Inside a laboratory valve, an O-ring on a turning stem keeps leaked reagent away from a thrust bearing. The aluminium part around it is no good as a running surface, so the ring needs a track of its own.

- Seat: a bore of 19.00 in aluminium, 6 deep down to a shoulder that is open to 16.2. The track must stay put without fasteners.
- Stem: flange 16.0 in diameter, its back level with the shoulder.
- O-ring: 12.5 x 2, 60 Shore A, greased, in a groove with a floor diameter of 12.8, from 1.5 to 4.0 above the shoulder. It wants about 15% squeeze.
- The stem goes in from the open end, ring fitted.
- Motion: up to 115 rpm, both ways, in short moves.
- Exposure: occasional acids and salts.
- 800 pieces a year.

Squeeze sets the bore. A 2 mm ring compressed by 0.3 needs 1.7 from groove floor to track: 12.8 + 3.4 = 16.2. The stem's flange then runs 0.1 clear all round.

Stainless 316 resists the leaked salts better than 303 and takes a polish. Outside and track are turned in one chucking, so the ring sees an even squeeze, and the track is then polished.

The outside is 19.04, a press of 0.04 in the seat. The wall of 1.4 is stiff enough to be pressed in, and a short taper on the leading end starts it straight. It goes in wet with sealant, so that leaks can't creep behind it to the bearing, nor salts eat the aluminium there. At the open end the bore widens by 0.5 a side over 1.5 mm. That mouth, 17.2 across, gathers in the ring, which stands at 16.8 when free. The taper ends 4.5 above the shoulder, so the groove lies wholly on the straight track.

The model, in FreeCAD:

```python
"""Seal sleeve. z = 0 lies on the seat's shoulder; the O-ring comes in at the other end."""

import FreeCAD as App
import Part
from FreeCAD import Vector

MOUTH = 0.3  # depth of the taper on the leading end, which is LEAD_IN long
LEAD_IN = 0.5
SPRING_BORE = 16.2  # the shoulder's opening; the track has the same bore
SLEEVE = (SPRING_BORE, 19, 6)  # bore, seat, length; the stem seal's track, stainless and polished to Ra 0.2
SLEEVE_GRIP = 0.04  # interference
SEAL_LEAD = (0.5, 1.5)

bore, outside, length = SLEEVE[0] / 2, (SLEEVE[1] + SLEEVE_GRIP) / 2, SLEEVE[2]
profile = Part.makePolygon([
    Vector(bore, 0, 0),
    Vector(outside - MOUTH, 0, 0),
    Vector(outside, 0, LEAD_IN),
    Vector(outside, 0, length),
    Vector(bore + SEAL_LEAD[0], 0, length),
    Vector(bore, 0, length - SEAL_LEAD[1]),
    Vector(bore, 0, 0),
])
sleeve = Part.Face(profile).revolve(Vector(0, 0, 0), Vector(0, 0, 1), 360)

result = sleeve
Part.show(result)
```
